- Job: an anchor inside a vehicle's body for the single M8 screw that holds down one end of a lid.
- It is needed in two places, and one part number should serve both.
- Place A: the screw's axis stands 68 mm from the face of an upright steel wall.
- Place B: the axis stands 17 mm from such a wall. Here there is 90 mm of free length from the wall.
- In both places the lid, or a fitting on it, rests on the lug's top face round the screw. The screw reaches 8 to 10 mm below that face.
- Load: a fitter tugging at the lid, taken as 500 N upward on the screw.
- The lid comes off for service, so the thread is used again and again.
- 600 a year; indoor use.

Two distances from a wall can come from one plate if it is turned round. The hole sits 17 mm from one end and 68 mm from the other, so the plate is 85 mm long and either end can meet the wall. That also fits the 90 mm at place B.

I cut it from 10 mm S235, which can be welded to the wall. The thickness gives the M8 screw up to 10 mm of thread directly in the plate, with no nut to hold from below. The hole, drawn at the thread's 8 mm, is tapped after welding, so heat and spatter can't spoil the thread.

Place A is the harder one: 500 N × 68 mm = 34 N m at the wall. A section 50 mm wide and 10 mm thick sees about 41 MPa, well below the steel's 235. The outline stays a plain rectangle.

The model, in build123d:

```python
"""Lid lug."""

from build123d import *

PAD = 10
LUG, LUG_HOLE = (85, 50), 17


def outline(corners, plane=Plane.XY):
    """A sketch through corners (u, v) or (u, v, radius)."""
    with BuildSketch() as sketch:
        Polygon(*(c[:2] for c in corners), align=None)
        for u, v, radius in (c for c in corners if len(c) == 3):
            fillet(sketch.vertices().sort_by_distance((u, v, 0))[0], radius)
    face = sketch.sketch.face()
    return plane * (face if face.normal_at().Z > 0 else -face)


def span(x0, x1, half):
    return [(x0, -half), (x1, -half), (x1, half), (x0, half)]


with BuildPart() as lug:
    extrude(outline(span(-LUG_HOLE, LUG[0] - LUG_HOLE, LUG[1] / 2)), PAD)
    Hole(4)

result = lug.part
```
